Please design the plate that closes the outer end of a sprue picker's boom. It takes the carriage's end buffer, the belt's tensioning screw and the boom cover. Take y backward and z upward from the boom's reference axis; x = 0 is the beam's end face.

- Beam: M5 threads at (51.5, 38), (51.5, -26.5) and (87, -48). At the buffer's height it ends at y = 92.
- Tensioning screw: M5 at (93.7, 32), pulling the plate onto the beam with at least 310 N.
- Buffer: on the beam's side at (123, -48), foot 18 mm, barrel 22 mm, M6 screw 7 long. It takes 9 J in 10 mm.
- Cover: its inner faces are at z = ±71.9 at y = 117 and lean inward 3° toward the front. A 45° bevel follows |z| = y - 2, and the front wall is at y = 44. One M4 screw enters from above and one from below at y = 108, 4 mm beyond the beam.

300 a year.

The buffer decides the thickness. If its force rises evenly, 9 J in 10 mm ends at 1.8 kN, pushing the plate off the beam 36 mm from the nearest screw. With 60 mm of the plate's height working, 8 mm gives 1,800 x 36 / (60 x 8² / 6) = 100 MPa, well inside what 6061-T6 bears. Eight millimetres also hold the buffer's 7 mm screw in a full thread, and leave 2 mm on each side of the M4 cover threads in the edge.

The outline follows the inside of the cover, with the same 3° lean, so the cover's screws draw it onto flat edges. An ear runs back to y = 134 to stand behind the whole barrel. Beam screws and tensioning screw pass through 5.5 mm holes. It is milled from a sawn block, with the cover threads drilled in a jig.

The part in CadQuery (millimetres):

```python
"""Tip plate."""

import math
import cadquery as cq

PITCH = {3: 0.5, 4: 0.7, 5: 0.8, 6: 1.0}
CLEARANCE = {3: 3.4, 4: 4.5, 5: 5.5, 6: 6.6}
DAMPER = dict(d=22, foot=18, length=19, stroke=10)
HOUSING_BACK = 46
BELT_PITCH = 5
BELT_BACK = 1.17
PULLEY = {"X": dict(teeth=24, flange=42, hub=27), "Y": dict(teeth=20, flange=36, hub=25)}
PULLEY_R = {axis: pulley["teeth"] * BELT_PITCH / (2 * math.pi) for axis, pulley in PULLEY.items()}
CLAMP_T = 8
COVER_T = 2.1
COVER_HALF = 74
COVER_DRAFT = 3  # top and underside lean so that the cover leaves its tool
COVER_BACK = 117
SHELF_Z = 44
SHELF_T = 6
END_PLATE_T = 8
RAIL_Y = 92
RAIL_Z = -48
BEAM_END_SCREWS = [(51.5, 38), (51.5, -26.5), (87, RAIL_Z)]
COVER_TIP_Y = 108
RAIL_20 = dict(width=20, height=17.5, waist=14.6, pitch=60, hole=6, head=9.5, sink=8.5, top=30, gap=4.6, block=(77.5, 50.5, 44), holes=(36, 32), thread=(5, 6), port=32)
BUFFER_Y = 123
PLATE_FRONT = RAIL_Y + RAIL_20["top"]
X_DRIVE_Y = round(PLATE_FRONT - CLAMP_T - BELT_BACK - PULLEY_R["X"], 2)
TENSIONER_T = 12
JACK_SCREW = [(X_DRIVE_Y, SHELF_Z - SHELF_T - TENSIONER_T / 2)]


def tapped(body, plane, points, size, depth):
    """A blind thread, with its core hole 2.5 pitches deeper."""
    pitch = PITCH[size]
    return (
        body.copyWorkplane(cq.Workplane(plane))
        .pushPoints(points)
        .cboreHole(size - pitch, size, depth, depth + 2.5 * pitch)
    )


def cover_height(y):
    """Half the boom cover's height at y, inside it."""
    return COVER_HALF - COVER_T - (COVER_BACK - y) * math.tan(math.radians(COVER_DRAFT))


def cover_plane(side, y):
    """Plane on the inside of the cover's top (side 1) or underside (-1), square to its draft."""
    lean = math.radians(COVER_DRAFT)
    return cq.Plane(
        origin=(0, y, side * cover_height(y)),
        xDir=(1, 0, 0),
        normal=(0, -math.sin(lean), side * math.cos(lean)),
    )


BEAM_FRONT = HOUSING_BACK

edge = [(COVER_BACK, cover_height(COVER_BACK), 2), (76, cover_height(76), 2), (BEAM_FRONT, 41, 2)]
back = BUFFER_Y + DAMPER["d"] / 2
ear = [(back, RAIL_Z - 10, 4), (back, RAIL_Z + 10, 4), (COVER_BACK, RAIL_Z + 20, 8)]
corners = edge + [(y, -z, r) for y, z, r in edge[::-1]] + ear  # the third number is the radius

plate = cq.Workplane("YZ").polyline([(y, z) for y, z, r in corners]).close().extrude(-END_PLATE_T)
for y, z, r in corners:
    plate = plate.edges(cq.selectors.NearestToPointSelector((-END_PLATE_T / 2, y, z))).fillet(r)

plate = plate.pushPoints(BEAM_END_SCREWS + JACK_SCREW).hole(CLEARANCE[5])
plate = plate.pushPoints([(BUFFER_Y, RAIL_Z)]).hole(6)
for side in (1, -1):
    plate = tapped(plate, cover_plane(side, COVER_TIP_Y), [(-END_PLATE_T / 2, 0)], 4, 7.5)

result = plate
```
